Mount a 540-size motor to the gearbox of a model car. The motor's 15-tooth pinion drives a 92-tooth gear of module 0.5 on the gearbox's top shaft, and the driver must be able to set the mesh.

Datum is the top shaft's axis, seen from the front, x to the car's left, z up.

- Gearbox: three M3 screws, at (-9.5, 5), (11.5, 4) and (29, -19), on 6 mm spacers.
- Motor: axis nominally 26.75 mm away, at (-21.4, -16.1). Its face has a 13 mm pilot and two M3 holes 25 mm apart; the can is 36 mm across and weighs 170 g with its rotor.
- The large gear's 13 mm hub turns at the datum, inside your piece's thickness.
- A 12 mm drive joint turns at (11.5, -30.5).

Torque is 0.085 N m at stall. The motor runs hot on long climbs. Just the one.

Everything lies in one plane, so a flat laser-cut plate does the job. I take 6061 aluminium, 2.28 mm thick: it is light and draws heat from the motor's face. Black anodising protects it.

The mesh is set by sliding the motor. The pilot's opening and both screw holes are slots with 1.2 mm of travel, along the line between motor and top shaft, so the motor moves straight toward the large gear and doesn't turn. The pilot's slot is 13.2 mm wide and guides it.

The outline follows what the plate holds: a 36 mm disc in front of the motor, and 9 mm rounds at the three gearbox screws, joined by straight edges. A 14 mm hole lets the gear's hub turn with 0.5 mm all round. The lower edge is notched to a radius of 8 mm, which clears the drive joint by 2 mm.

The part in build123d (millimetres):

```python
"""Motor plate, drawn flat as seen from the front: x to the car's left, y up. The origin is the car's, so the top shaft's axis lies at (-5, 122); the motor's face bears on z = 0."""

from math import cos, radians, sin, tan
from build123d import *

PLATE = 2.28
BEND_K = 0.38  # every fold has an inside radius of one thickness
M3_HOLE = 3.4
CUP_D = 12
MODULE = 0.5  # the nearest hob to the 48 pitch of model cars
PINION_TEETH = 15
SPUR_TEETH = 92
TOP_AT, OUTPUT_AT, MOTOR_BEARING = (-5, 122), (6.5, 91.5), 217
MOTOR_D = 36
MOTOR_PILOT = 13
MOTOR_HOLES = 25
MESH_ADJUST = 1.2
SPUR_HUB_D = 13
CASE_SCREWS, CASE_BOSS_R = [(-14.5, 127), (6.5, 126), (24, 103)], 4.5
X, Y, Z = Vector(1, 0, 0), Vector(0, 1, 0), Vector(0, 0, 1)


def polar(radius, angle, centre=(0, 0)):
    return centre[0] + radius * cos(radians(angle)), centre[1] + radius * sin(radians(angle))


def centres(teeth_a, teeth_b):
    return MODULE * (teeth_a + teeth_b) / 2


MOTOR_AT = polar(centres(PINION_TEETH, SPUR_TEETH), MOTOR_BEARING, TOP_AT)
MOTOR_SCREWS = [polar(MOTOR_HOLES / 2, MOTOR_BEARING + turn, MOTOR_AT) for turn in (-90, 90)]


def setback(angle, t):
    return 2 * t * tan(radians(angle) / 2)


def allowance(angle, t):
    return radians(angle) * t * (1 + BEND_K)


def outline(points, radius=0.0):
    """A sketch of a polygon with its corners rounded."""
    area = sum(a[0] * b[1] - a[1] * b[0] for a, b in zip(points, [*points[1:], points[0]]))
    with BuildSketch() as sketch:
        Polygon(*(points if area > 0 else points[::-1]), align=None)
        if radius:
            fillet(sketch.vertices(), radius)
    return sketch.sketch


def flat_motor_plate():
    """Slots let the motor slide toward the spur to set the mesh."""
    with BuildSketch() as flat:
        with Locations(MOTOR_AT):
            Circle(MOTOR_D / 2)
        with Locations(*CASE_SCREWS):
            Circle(CASE_BOSS_R)
        with Locations(TOP_AT):
            Circle(SPUR_HUB_D / 2 + 4)
        add(outline([polar(MOTOR_D / 2, 115, MOTOR_AT), polar(MOTOR_D / 2, 300, MOTOR_AT), polar(CASE_BOSS_R, 280, CASE_SCREWS[2]),
                     polar(CASE_BOSS_R, 37, CASE_SCREWS[2]), polar(CASE_BOSS_R, 37, CASE_SCREWS[1]), polar(CASE_BOSS_R, 115, CASE_SCREWS[0])]))
        with Locations(OUTPUT_AT):
            Circle(CUP_D / 2 + 2, mode=Mode.SUBTRACT)
        with Locations(TOP_AT):
            Circle(SPUR_HUB_D / 2 + 0.5, mode=Mode.SUBTRACT)
        with Locations(*CASE_SCREWS):
            Circle(M3_HOLE / 2, mode=Mode.SUBTRACT)
        with Locations(MOTOR_AT):
            SlotCenterToCenter(MESH_ADJUST, MOTOR_PILOT + 0.2, rotation=MOTOR_BEARING, mode=Mode.SUBTRACT)
        with Locations(*MOTOR_SCREWS):
            SlotCenterToCenter(MESH_ADJUST, M3_HOLE, rotation=MOTOR_BEARING, mode=Mode.SUBTRACT)
    return flat.sketch


flat = flat_motor_plate()
t = PLATE
folds = ()

def strip(x0, x1):
    return (flat & Face.make_rect(abs(x1 - x0), 2000, Plane(((x0 + x1) / 2, 0, 0)))).faces()

starts = {1 if x > 0 else -1: (x - setback(angle, t) * (1 if x > 0 else -1), angle) for x, angle in folds}
with BuildPart() as sheet:
    extrude(strip(starts.get(-1, (-1000,))[0], starts.get(1, (1000,))[0]), t, dir=Z)
    for side, (start, angle) in starts.items():
        end, hinge = start + side * allowance(angle, t), Axis((start, 0, 2 * t), (0, -side, 0))
        for zone in strip(start, end):
            box = zone.bounding_box()
            revolve(Face.make_rect(box.size.Y, t, Plane((start, box.center().Y, t / 2), x_dir=Y, z_dir=X)), hinge, angle)
        for flange in strip(end, side * 1000):
            add(Solid.extrude(flange, Z * t).translate((start - end, 0, 0)).rotate(hinge, angle))

result = sheet.part
```
